This lever turns a helicopter blade's spindle when a control rod pushes it up or down, with up to 3 kN at peak. Take x along the spindle from the rotor's axis, z up: the spindle's flange has a face at x = 47.5, looking inward, with two 5.1 mm holes at y = −32, z = ±9.5, and the rod's ball is centred at x = 20, y = −34.6, z = 0, on an M6 stud that points away from the rotor's axis, with its collar ending 47 mm from that axis and 8 mm of thread beyond. The lever swings ±18° about x in a greased space that reaches 26.5 mm above and below the spindle's axis and 58 mm from the rotor's axis, or to y = −42 beside the flange. The post that holds the spindle's inner bearing stands in this space, from y = −20.5 to 20.5 and out to x = 47. 144 levers are needed a year.

The ball sits 27.5 mm inboard of the flange, so the lever is bent as well as turning the spindle. In this small space that calls for a strong steel, and I mill it from 42CrMo4.

The foot is a plate of 5 × 10 × 28 mm with two M5 threads. The screws come through the flange from the outer side. At peak the nearer one to the lifting edge pulls with about 3.4 kN, or 240 MPa.

From the foot a 10 mm thick arm runs to a finger 8 mm deep, set square to the stud. The stud screws in from the rotor side and uses all 8 mm. At its root, 8 × 10 mm, 3 kN bends the finger at 13 mm and twists it at 11 mm: nearly 500 MPa together, against a yield above 650 for the tempered steel.

The blade's load rises and falls with each turn of the rotor, so the lever also faces fatigue, which these sums leave out. Where the arm meets the foot, 3 kN at 22.5 mm bends it with about 330 MPa before the notch is counted. A sharp inner corner would at least treble that, far past the yield, so the arm runs into the foot with a radius of 1.5 mm above and below. With the handbook's notch factor of about 1.7 for such a shoulder, the peak there is some 560 MPa. The radius ends 0.5 mm short of the screws' threads, which leaves little room for a larger one. The lever's fatigue strength must still be checked under the flight loads before it flies.

At 18° the foot's corner rises to 24.7 mm, inside the 26.5 mm of room. Its inner corner swings in to y = −21.35, which leaves 0.85 mm to the bearing's post.

The model, in CadQuery:

```python
"""Pitch horn."""

import math
import cadquery as cq

SIDES = (-1, 1)  # below and above the spindle's axis


def sin(degrees):
    return math.sin(math.radians(degrees))


def cos(degrees):
    return math.cos(math.radians(degrees))


def polar(r, angle):
    return r * cos(angle), r * sin(angle)


def swung(points, angle):
    return [(p[0] * cos(angle) - p[1] * sin(angle), p[0] * sin(angle) + p[1] * cos(angle), *p[2:]) for p in points]


def outline(points):
    """A sketch through corners (x, y), or (x, y, radius) where they are rounded."""
    corners = [p[:2] for p in points]
    sketch = cq.Sketch().polygon(corners + corners[:1])
    for p in points:
        if len(p) > 2:
            sketch = sketch.vertices(cq.selectors.NearestToPointSelector((p[0], p[1], 0))).fillet(p[2]).reset()
    return sketch


GRIP_BEARING = (26, 34, 16)
NOSE_X = 31
POST_X = NOSE_X + GRIP_BEARING[2]
FLANGE_X = POST_X + 0.5
EAR_W = 28
HORN_SCREWS = [(side * 9.5, 32) for side in SIDES]
LINK_R, LINK_ANGLE, STUD_COLLAR = 40, -60, 7  # the rod's ball, by distance and angle about the rotor's axis, and from its centre to the end of the stud's collar
POST_R, HORN_X, HORN_T, HORN_FOOT = LINK_R + STUD_COLLAR, FLANGE_X - 5, 10, (-37, -27)
ROOT_R = 1.5  # where the arm meets the foot, above and below; against fatigue

finger = swung([(POST_R, 14, 3.5), (POST_R, -8, 2), (POST_R + 8, -8, 2), (POST_R + 8, 12, 6)], LINK_ANGLE)

foot = (
    cq.Workplane("XY")
    .box(FLANGE_X - HORN_X + ROOT_R, HORN_FOOT[1] - HORN_FOOT[0], EAR_W, centered=(False, False, True))
    .translate((HORN_X - ROOT_R, HORN_FOOT[0], 0))
)
arm = (
    cq.Workplane("XY", origin=(0, 0, -HORN_T / 2 - ROOT_R))
    .placeSketch(outline([(FLANGE_X, HORN_FOOT[1]), (HORN_X - ROOT_R, HORN_FOOT[1]), *finger, (FLANGE_X, HORN_FOOT[0])]))
    .extrude(HORN_T + 2 * ROOT_R)
)

# brings foot and arm to their thickness, and leaves the radius between them
relief = (
    cq.Workplane("XY")
    .box(HORN_X, 60, EAR_W - HORN_T / 2, centered=False)
    .translate((0, -60, HORN_T / 2))
    .edges("|Y and >X and <Z")
    .fillet(ROOT_R)
)
horn = foot.union(arm).cut(relief).cut(relief.mirror("XY"))

screw_holes = (
    cq.Workplane("YZ", origin=(FLANGE_X, 0, 0))
    .pushPoints([(-y, z) for z, y in HORN_SCREWS])
    .circle(5 / 2)
    .extrude(HORN_X - FLANGE_X)
)
stud_hole = (
    cq.Workplane(cq.Plane(
        origin=(*polar(POST_R + 8, LINK_ANGLE), 0),
        xDir=(0, 0, 1),
        normal=(*polar(1, LINK_ANGLE), 0),
    ))
    .circle(6 / 2)
    .extrude(-8)
)

result = horn.cut(screw_holes).cut(stud_hole)
```
